The pilot's camera of our quadcopter needs a rear cover that also holds its sensor board in place. Coordinates: x and y from the lens axis, z forward along it from the tilt pivot.

- The case ends at z = −5 in a 26 mm square rim with 2.5 mm corners. Inside it is 23 mm square.
- The board's rear face lies at z = −3.8. Its four holes are at x, y = ±9.6 mm, and it rests forward against bosses in the case.
- Four 1.7 × 8 mm tapping screws go in from behind, through cover and board. The bosses' pilot holes end at z = 2.2.
- A connector on the board, 7.4 × 3.9 mm, centred at y = 5, reaches back to z = −7 and must stay open to its plug.

The board weighs 3 g and nothing else loads the cover, apart from crashes. Dust is about. Quantity: 1,000 yearly.

One piece can close the case and clamp the board if it reaches in to the board at the screws. I mould it in ABS, which forms plate and posts in one shot.

The plate is 1.5 mm thick and matches the case's rim, with 2° of draft on its edge. Four posts, 3.8 mm square, stand 1.2 mm forward to press on the board's corners.

The posts are centred at ±9.4 mm, not on the screws at ±9.6. On the screws' centres they would touch the case's wall; moved in, they clear it by 0.2 mm. The 1.9 mm holes stay on the screws' lines and still have 0.75 mm of plastic outside them.

With this thickness the screws' tips end at z = 1.5, short of the pilot holes' ends. A window of 8 × 4.5 mm leaves 0.3 mm along the connector's sides and, with its 0.8 mm corner radius, 0.09 mm at the connector's corners.

The model, in FreeCAD:

```python
"""Camera back."""

import math

import FreeCAD as App
import Part
from FreeCAD import Vector

CASE_W = 26
CASE_R = 2.5
CASE_REAR = -5
CASE_SCREW_XY = 9.6
SENSOR_Z = -3.8
BACK_T, BACK_POST_D, BACK_HOLE_D, BACK_WINDOW, BACK_WINDOW_Y = 1.5, 3.8, 1.9, (8, 4.5), 5


def rounded_rectangle(w, h, r, x, y, z):
    """Wire of a rounded rectangle centred on x, y at height z."""
    corners = [
        (x + w / 2 - r, y + h / 2 - r, 0),
        (x - w / 2 + r, y + h / 2 - r, 90),
        (x - w / 2 + r, y - h / 2 + r, 180),
        (x + w / 2 - r, y - h / 2 + r, 270),
    ]
    arcs = []
    for cx, cy, start in corners:
        arcs.append([
            Vector(cx + r * math.cos(math.radians(a)), cy + r * math.sin(math.radians(a)), z)
            for a in (start, start + 45, start + 90)
        ])
    edges = []
    for i, points in enumerate(arcs):
        edges.append(Part.Arc(*points).toShape())
        edges.append(Part.LineSegment(points[2], arcs[(i + 1) % 4][0]).toShape())
    return Part.Wire(edges)


# Plate, narrowing by 2 degrees towards the rear
inset = BACK_T * math.tan(math.radians(2))
rear_w = CASE_W - 2 * inset
back = Part.makeLoft([
    rounded_rectangle(CASE_W, CASE_W, CASE_R, 0, 0, CASE_REAR),
    rounded_rectangle(rear_w, rear_w, CASE_R - inset, 0, 0, CASE_REAR - BACK_T),
], True, True)

# Posts and screw holes
posts = []
cutters = []
post_xy = CASE_SCREW_XY - 0.2
depth = SENSOR_Z - CASE_REAR + BACK_T
for sx in (-1, 1):
    for sy in (-1, 1):
        post = rounded_rectangle(BACK_POST_D, BACK_POST_D, 1.2, sx * post_xy, sy * post_xy, CASE_REAR)
        posts.append(Part.Face(post).extrude(Vector(0, 0, SENSOR_Z - CASE_REAR)))
        cutters.append(Part.makeCylinder(
            BACK_HOLE_D / 2, depth + 2,
            Vector(sx * CASE_SCREW_XY, sy * CASE_SCREW_XY, CASE_REAR - BACK_T - 1)))

# Window
window = rounded_rectangle(*BACK_WINDOW, 0.8, 0, BACK_WINDOW_Y, CASE_REAR - BACK_T - 1)
cutters.append(Part.Face(window).extrude(Vector(0, 0, depth + 2)))

back = back.multiFuse(posts).removeSplitter()
back = back.cut(cutters).removeSplitter()

result = back
Part.show(result)
```
